The cutter motor of a roadheader rides in a carriage of two end plates and two guide tubes. Left open, the carriage would rack. One of these parts closes it above the motor and one below.

Datum: the motor's axis.

- Guide tubes: 122 mm outside, 235 mm to each side.
- The end plates are 420 mm apart.
- The motor goes in from behind, with a flange of 340 mm diameter.
- Free height: to 239 mm above the axis and 216 mm below.
- A 14 mm water hose leaves the motor's top 100 mm behind the front plate. Water must drain below.
- A 10 kN side cut puts 45 kN of shear between the plates. The cutter can add 10.5 kNm of twist.
- 60 a year.

Each web is one sheet from tube to tube: a flat middle and two wings folded down 30°. At that angle the wings lie tangent on the tubes, and all three faces stand 178.5 mm from the axis. The motor's flange, 170 mm in radius, slides through with 8.5 mm to spare.

I choose 8 mm S355, laser-cut and folded twice. The side cut gives 45,000 / (2 × 8 × 539) = 5 MPa of shear, and the twist about as much again. Stress doesn't ask for 8 mm, but such a plate stays stiff and welds well to the heavy end plates.

A 50 mm hole 100 mm from the front edge passes the hose. Below, the same hole is the drain, so both webs are one piece.

The model, in OpenSCAD:

```openscad
// Carriage web. Spans from tube to tube between the carriage's plates; the water hose leaves by the upper one's hole, and the lower one's drains. It lies on its back here: z = 0 is its outer face, the motor's axis runs along y at z = 186.5, and y = 0 is midway between the plates, with the front one on +y.

$fn = 96;
eps = 0.01;

BAR_X = 235;
GUIDE_D = 122;
CARRIAGE_Y = [240, 700];
CARRIAGE_T = 40;
// two folded webs close the carriage to a box; their hole lies at the motor's water outlet
WEB_T = 8;
WEB_SLOPE = 30;
WEB_HOLE = 50;
JACKET_OUTLET = 600;

function polar(r, angle, centre = [0, 0]) = centre + r * [cos(angle), sin(angle)];

function arc(r, start, end, centre, steps = 8) =
    [for (i = [0 : steps]) polar(r, start + (end - start) * i / steps, centre)];

// A strip folded up about y on both sides of a flat middle. fold and end: its underside's corners in x and z on +x; the inner radius is two thicknesses.
module folded(fold, end, slope, thickness, width) {
    centre = fold + 3 * thickness * [-tan(slope / 2), 1];
    half = concat(
        arc(3 * thickness, -90, slope - 90, centre),
        [end, polar(thickness, 90 + slope, end)],
        arc(2 * thickness, slope - 90, -90, centre)
    );
    other_half = [for (i = [len(half) - 1 : -1 : 0]) [-half[i][0], half[i][1]]];

    rotate([90, 0, 0])
        linear_extrude(width, center = true)
            polygon(concat(half, other_half));
}

GUIDE_L = CARRIAGE_Y[1] + CARRIAGE_T - CARRIAGE_Y[0];
WEB_EDGE = polar(GUIDE_D / 2, 90 - WEB_SLOPE, [BAR_X, 0]); // where a web lies on a guide tube
WEB_Y = CARRIAGE_Y[0] + GUIDE_L / 2;
WEB_Z = BAR_X * sin(WEB_SLOPE) + GUIDE_D / 2;

corner = polar(WEB_T, 90 - WEB_SLOPE, WEB_EDGE);
depth = WEB_Z + WEB_T - corner[1];

difference() {
    folded([corner[0] - depth / tan(WEB_SLOPE), 0], [corner[0], depth],
           WEB_SLOPE, WEB_T, GUIDE_L - 2 * CARRIAGE_T);
    translate([0, JACKET_OUTLET - WEB_Y, -eps])
        cylinder(d = WEB_HOLE, h = WEB_T + 2 * eps);
}
```
